- Closes one end of a vehicle's hydraulic oil tank, for good and oil-tight.
- Datum: the middle of the tank's floor, on its outer face; u across, v up.
- Tank body: a folded trough of 4 mm steel, 600 mm wide outside and 440 high, with an outer bend radius of 9 mm at both lower corners.
- A lid lies across the top at v = 440.
- Pressure: the oil's own head only, as the tank is vented. Full, that is 3.8 kPa at the floor.
- Filling, draining and cleaning take place elsewhere on the tank.
- 30 a year, in salt air.

The end could sit inside the trough or cover its edges. I let it cover them. The plate then has the trough's outer outline, 600 x 440 with 9 mm lower corners, and the whole seam can be welded and inspected from outside. A plate set inside would have to match the inner bends and leave a crevice in the weather.

The oil pushes on it with only 0.5 x 3.8 kPa x 0.264 m² = 0.5 kN. Thickness is therefore a matter of welding: 4 mm, equal to the trough, so both sides of the seam heat alike. Mild steel S235 is ample.

As nothing passes through this end, the plate has no holes. Laser cutting gives the whole piece, with no bend and no machining.

The model, in FreeCAD:

```python
"""Oil tank end."""

import FreeCAD as App
import Part
from FreeCAD import Vector

OIL_XS = (-1110, -510)
OIL_ZS = (320, 760)
OIL_T = 4
OIL_W, OIL_H = (high - low for low, high in (OIL_XS, OIL_ZS))


def oil_tank_end():
    """A flat plate, with z = 0 in the middle of its thickness."""
    plate = Part.makeBox(OIL_W, OIL_H, OIL_T, Vector(-OIL_W / 2, 0, -OIL_T / 2))
    # The upright edges at the two bottom corners
    corners = [e for e in plate.Edges
               if abs(e.CenterOfMass.y) < 0.001 and abs(e.CenterOfMass.z) < 0.001]
    return plate.makeFillet(9, corners)


result = oil_tank_end()
Part.show(result)
```
